- Seals the joint between an electric motor's housing and its terminal box to IP55.
- Positions are taken from the centre of the joint, which stands upright.
- Housing side: a raised rim, 75 mm wide and 74 mm high outside, 3 mm across its face.
- Box side: a flat metal floor.
- Five metal posts cross the joint: four of 8 mm on 52 x 48 mm, and one of 8.5 mm for the earth terminal 24 mm above the centre. The box is screwed down on the four, which hold floor and rim 1.2 mm apart.
- The motor's six leads pass through an opening 38 x 14 mm with 4 mm corners, centred 24 mm below.
- Exposed to splashes of water-based coolant with some oil, and to the motor's warmth.
- The part has to stay in place on the upright face until the box is on.
- 10,000 a year.

The metal posts fix the gap at 1.2 mm, so the thickness alone sets the squeeze. A 1.5 mm sheet is pressed by 0.3 / 1.5 = 20%, however hard the screws are tightened. NBR stands oil and coolant.

The outline follows the rim, 75 x 74 mm, and covers its full 3 mm. A bare frame of that width would seal too, but it would not reach the posts and could slide off the upright face. I therefore use a full sheet with five 9 mm holes. They have 0.25 to 0.5 mm of play round the posts and hold the gasket in place while the box goes on.

The opening for the leads matches the 38 x 14 mm passage. Between it and the two lower post holes 26 - 4.5 - 19 = 2.5 mm of rubber remains, enough to handle without tearing.

The shape is flat throughout, so one stroke of a steel-rule die cuts it.

The part in FreeCAD (millimetres):

```python
"""Box gasket, drawn lying flat: +Y is up in the upright joint, x = y = 0 is the joint's centre, and z = 0 is one face."""

import FreeCAD as App
import Part
from FreeCAD import Vector

PLINTH = (75, 74)
BOX_GASKET_T = 1.5
BOX_SCREWS = (52, 48)
EARTH_UP = 24
WINDOW_W = 38
WINDOW_H = 14
WINDOW_UP = -24
POST_D = 8


def rounded_plate(width, height, radius):
    plate = Part.makeBox(width, height, BOX_GASKET_T, Vector(-width / 2, -height / 2, 0))
    corners = [e for e in plate.Edges if e.BoundBox.ZLength > BOX_GASKET_T / 2]
    return plate.makeFillet(radius, corners)


def lead_window():
    return rounded_plate(WINDOW_W, WINDOW_H, 4).translated(Vector(0, WINDOW_UP, 0))


holes = [(0, EARTH_UP)]
for x in (-BOX_SCREWS[0] / 2, BOX_SCREWS[0] / 2):
    for y in (-BOX_SCREWS[1] / 2, BOX_SCREWS[1] / 2):
        holes.append((x, y))

gasket = rounded_plate(*PLINTH, 3)
gasket = gasket.cut(lead_window())
for x, y in holes:
    gasket = gasket.cut(Part.makeCylinder(POST_D / 2 + 0.5, BOX_GASKET_T, Vector(x, y, 0)))

result = gasket
Part.show(result)
```
